Rubber check valves in a pool robot are held along one edge, and each needs something to clamp it to its plastic seat.

1. The rubber is 1.5 mm thick and 130 mm wide. It has two holes of 6.5 mm, 45 mm either side of the middle.
2. Its hinge slots begin 5 mm from the line through the holes, and must stay free.
3. Two 3.5 × 13 mm thread-forming screws with 6.6 mm heads go through the holes into the seat. They need at least 8 mm of thread.
4. However hard the screws are driven, the rubber is squeezed to 1.25 mm and no further, or it buckles and the valve leaks.
5. Chlorinated water, no sun.
6. Each robot has four valves, so 120,000 a year.

The fourth need settles the shape: the screws must tighten on something hard, not on rubber. Two round spigots, 6.4 mm across and 1.25 mm high, stand on the underside and pass through the rubber's holes to the seat. They stop the bar at the right squeeze and locate the rubber as well.

The bar is 126 mm long, 10 wide and 3 thick. Half its width is 5 mm, so it ends where the hinge slots begin. Under the screw heads 4.25 mm of plastic leaves 8.75 mm of screw for the seat.

A bar of ABS (2,200 MPa) does not press on the rubber all the way between screws 90 mm apart. Even with its ends held flat, about 6.5 N spread over that length bows it by the 0.25 mm of the squeeze, while rubber of about 3 MPa, squeezed that far, pushes back with 45 N for each millimetre of the seat's width. So the bar clamps the rubber near the screws and only lies on it in the middle. That still keeps the edge in place, and no seal depends on it, for the slots beside the bar let water through anyway. ABS moulds in a plain two-plate tool. The sides lean by 2 degrees. Pins from the spigots' side form the 3.9 mm screw holes, which leaves spigot walls of about 1.2 mm.

The model, in CadQuery:

```python
"""Door bar."""

import cadquery as cq

DRAFT = 1.0
CLEAR_D = 3.9
DOOR_SCREW_X = 45
BAR = (126, 10, 3)
SPIGOT_D, DOOR_GRIP = 6.4, 1.25  # the bar's screws clamp its spigots, and the rubber only to this thickness

SCREWS = [(DOOR_SCREW_X, 0), (-DOOR_SCREW_X, 0)]


def under(z):
    return cq.Workplane(cq.Plane(origin=(0, 0, z), xDir=(1, 0, 0), normal=(0, 0, -1)))


outline = cq.Sketch().rect(BAR[0], BAR[1]).vertices().fillet(3).reset()
bar = cq.Workplane("XY").placeSketch(outline).extrude(BAR[2], taper=2)

spigots = under(0).pushPoints(SCREWS).circle(SPIGOT_D / 2).extrude(DOOR_GRIP, taper=2)
holes = under(BAR[2]).pushPoints(SCREWS).circle(CLEAR_D / 2).extrude(BAR[2] + DOOR_GRIP, taper=-DRAFT)

result = bar.union(spigots).cut(holes)
```
